The robot's switch and sockets sit in a panel that closes its rear end under the deck. Datum: centre of the deck's underside; x rearwards, y right, z up; mm.

The deck ends at x 125, 150 wide, corners of radius 5. M3 countersunk screws reach 6 mm down into the panel at (121, ±41) and (121, ±55).

Units fitted from outside, at (y, z):
- push button, M16, with a 19 mm nut behind: (−23, −27)
- voltmeter, 23 x 11, snap-in: (17, −12)
- charging jack, M8, with a 13 mm nut: (8, −29)
- USB-C charger, 14 x 7, snap-in: (26, −29)

Motor brackets begin at x 111, from y ±46 outwards, and a battery tub ends at x 111.4. Keep above z −52. A pupil may press the button with 30 N. Dry classrooms, 150 a year.

Four openings in one flat face suit a print laid on that face: PETG, with supports only under the round corners.

The panel is 40.5 mm deep and 3 mm thick. A press of 30 N on the button, between screws 82 mm apart, bends it with 30 × 18 × 64 / 82 = 420 N mm. Beside the button's hole 24 mm of height remains, so the stress is about 12 MPa, well within PETG.

A 2 mm ledge along the bottom stiffens the panel further. It lies low enough for the corners of the button's nut to turn, with 0.5 mm to spare. Ledge and side returns reach 13.3 mm in, which clears the tub by 0.3 mm and the brackets by 0.7.

The openings have 0.2 mm of play all round. The screw bosses run the full height as ribs and hold heat-set inserts at their upper ends.

CAD program (CadQuery, mm):

```python
"""Rear panel. Carries the button, the voltmeter and both charging sockets.

The origin is the centre of the deck's underside, but the openings' heights (button_at and the like) count from the floor, 72 mm below it.
"""

import cadquery as cq

SIDES = (-1, 1)
insert_d = 4
insert_depth = 9
deck_l, deck_w, deck_r = 250, 150, 5
deck_z = 72
wall_h, wall_t, wall_return = 40.5, 3, 13.3
wall_screw_x, wall_screw_y, wall_boss = 121, 55, 8
wall_flange_t = 2
panel_screw_y = 41
button_at = (-23, 45)
button_d = 16
meter_at = (17, 60)
meter_size = (23, 11)
jack_at = (8, 43)
jack_d = 8
usb_at = (26, 43)
usb_size = (14, 7)
panel_play = 0.2
panel_screws = [(wall_screw_x, s * y) for y in (wall_screw_y, panel_screw_y) for s in SIDES]


def wall_section(side):
    """The panel seen from above: its whole outline, and the room inside. Side 1 is the deck's rear end, -1 its front end."""
    outside = (
        cq.Sketch()
        .rect(deck_l, deck_w)
        .vertices()
        .fillet(deck_r)
        .reset()
        .push([(side * (deck_l - wall_return) / 2, 0)])
        .rect(wall_return, deck_w, mode="i")
        .reset()
    )
    room = (
        cq.Sketch()
        .rect(deck_l - 2 * wall_t, deck_w - 2 * wall_t)
        .vertices()
        .fillet(deck_r - wall_t)
        .reset()
    )
    return outside, room


outside, room = wall_section(1)
panel = (
    cq.Workplane("XY")
    .placeSketch(outside)
    .extrude(-wall_h)
    .cut(cq.Workplane("XY").placeSketch(room).extrude(-(wall_h - wall_flange_t)))
    .pushPoints(panel_screws)
    .circle(wall_boss / 2 - 0.2)
    .extrude(-wall_h)
    .pushPoints(panel_screws)
    .rect(deck_l / 2 - wall_screw_x - 1, wall_boss - 0.4, centered=(False, True))
    .extrude(-wall_h)
    .pushPoints(panel_screws)
    .hole(insert_d, insert_depth)
)

openings = cq.Workplane("YZ", origin=(deck_l / 2, 0, -deck_z))
for at, d in ((button_at, button_d), (jack_at, jack_d)):
    openings = openings.moveTo(*at).circle(d / 2 + panel_play)
for at, (w, h) in ((meter_at, meter_size), (usb_at, usb_size)):
    openings = openings.moveTo(*at).rect(w + 2 * panel_play, h + 2 * panel_play)

result = panel.cut(openings.extrude(-wall_t))
```
